- Closes two openings in the roof of a drone's canopy and forms a sunk bay in each. The look calls for bays at least 12 mm deep with nothing above the roof.
- Datum: roof's top face on the centreline, y to the rear. The roof is 2 mm thick.
- Opening, mirrored left and right: corners at (78, −99), (110, −99), (125, −56), (126, 67) and (78, 97) mm, rounded to 3.2 mm.
- Between the openings the roof's underside is flat from y −100 to y 19; behind that it rises.
- It comes in from below, before the canopy goes on the aircraft.
- Room: 30 mm below the roof's top face.
- Sees sun, rain and a resting hand.
- 60 a year.

Both bays are made as one piece, so they keep their distance and go in together. A bridge 2 mm thick joins them and lies flat against the roof's underside, where it gives a broad face for glue. It ends at y 5, before the roof begins to rise.

Each bay follows its opening with 0.4 mm of gap for the glue and stops 0.5 mm below the roof, so no edge stands proud. A narrow ledge runs round it 4 mm down. Inside that the well goes 14 mm deep, with walls and floor about 1.5 mm thick.

The two stepped trays have steep walls and sharp inner steps. Powder printing in PA12 makes them without supports or a mould, which suits 60 a year.

The wells have no drains. Rain stays in them until it dries or is wiped out, which is the price of a closed roof over the electronics.

CAD program (FreeCAD, mm):

```python
"""Top panel. Heights count from the floor under the drone, so the roof's top face is at z 555."""

import FreeCAD as App
import Part
from FreeCAD import Vector

SKIN = 2
CANOPY_TOP = 555
ROOF_WINDOW = [(78, -99), (110, -99), (125, -56), (126, 67), (78, 97)]
WELL_DEPTH = 14


def inset_prism(inset, z0, z1):
    """The roof window drawn in by inset, with its corners rounded to 3 mm, from z0 to z1."""
    points = [Vector(x, y, z0) for x, y in ROOF_WINDOW]
    face = Part.Face(Part.makePolygon(points + points[:1]))
    face = face.makeOffset2D(-inset - 3).makeOffset2D(3)
    return face.extrude(Vector(0, 0, z1 - z0))


top = CANOPY_TOP - 0.5
width = 2 * ROOF_WINDOW[0][0] + 4
panel = Part.makeBox(width, 85, 2, Vector(-width / 2, -80, CANOPY_TOP - SKIN - 2))

well = inset_prism(0.4, top - 7, top)
well = well.fuse(inset_prism(4, top - WELL_DEPTH - 1.5, top - 7))
well = well.cut(inset_prism(2, top - 4, top))
well = well.cut(inset_prism(5.5, top - WELL_DEPTH, top))

panel = panel.multiFuse([well, well.mirror(Vector(0, 0, 0), Vector(1, 0, 0))])

result = panel.removeSplitter()
Part.show(result)
```
